- Sits between a robot's tool bracket and the laser welding head that hangs under it, and keeps the head's aim.
- Datum: the tool flange's axis. The bracket's face is 36 mm wide and ends at x = 64. The head's face, parallel and 8 mm below, is 56 mm wide and runs from x = 8 to 60.
- Two M6 screws pass at (48, ±10), from the bracket into the head.
- Two 5 mm dowels at (21, 0) and (54, 0), 20 mm long, must locate both neighbours.
- The head weighs about 4 kg and sees 3 g: 120 N.
- Spatter and dust; the head is removed now and then. Annual quantity: 500.

The head's aim depends on two parallel faces and two dowels, while the load is only 120 N. A milled plate of 6061-T6 gives flat faces at low mass.

It is 8 mm thick and 56 × 56 mm. That covers the head's whole face and ends flush with the bracket at x = 64. The clamped faces are then as long as the joint allows, and the head cannot rock on a narrow strip.

The dowel holes are reamed to 5 mm right through in one set-up. The same pins therefore locate both neighbours, with 6 mm standing out on each side, and no error adds up between two separate pairs. They lie 33 mm apart on the centre line.

The M6 screws pass through 6.6 mm holes; they carry the head but don't locate it. Corners are rounded to 3 mm.

CAD program (CadQuery, mm):

```python
"""Head spacer. z runs along the tool flange's axis from the robot's wrist centre toward the head: the bracket's face is at z = 192, the head's at z = 200."""

import cadquery as cq

CLEARANCE = {3: 3.4, 4: 4.5, 5: 5.5, 6: 6.6, 8: 9, 12: 13.5, 16: 18.5}  # cap screws are 12.9; all screws take a thread locker that also seals

BEAM = dict(bottom=192, rear=64, head_screws=[(48, -10), (48, 10)])
HEAD_DOWELS = [(21, 0), (54, 0)]
HEAD = dict(side=56)
SADDLE = dict(top=200, rear=8)  # the raised part of the head body, by which it hangs

spacer = (
    cq.Workplane("XY", origin=((SADDLE["rear"] + BEAM["rear"]) / 2, 0, BEAM["bottom"]))
    .rect(BEAM["rear"] - SADDLE["rear"], HEAD["side"])
    .extrude(SADDLE["top"] - BEAM["bottom"])
    .edges("|Z")
    .fillet(3)
    .faces(">Z")
    .workplane(origin=(0, 0, SADDLE["top"]))
    .pushPoints(BEAM["head_screws"])
    .hole(CLEARANCE[6])
    .faces(">Z")
    .workplane(origin=(0, 0, SADDLE["top"]))
    .pushPoints(HEAD_DOWELS)
    .hole(5)
)

result = spacer
```
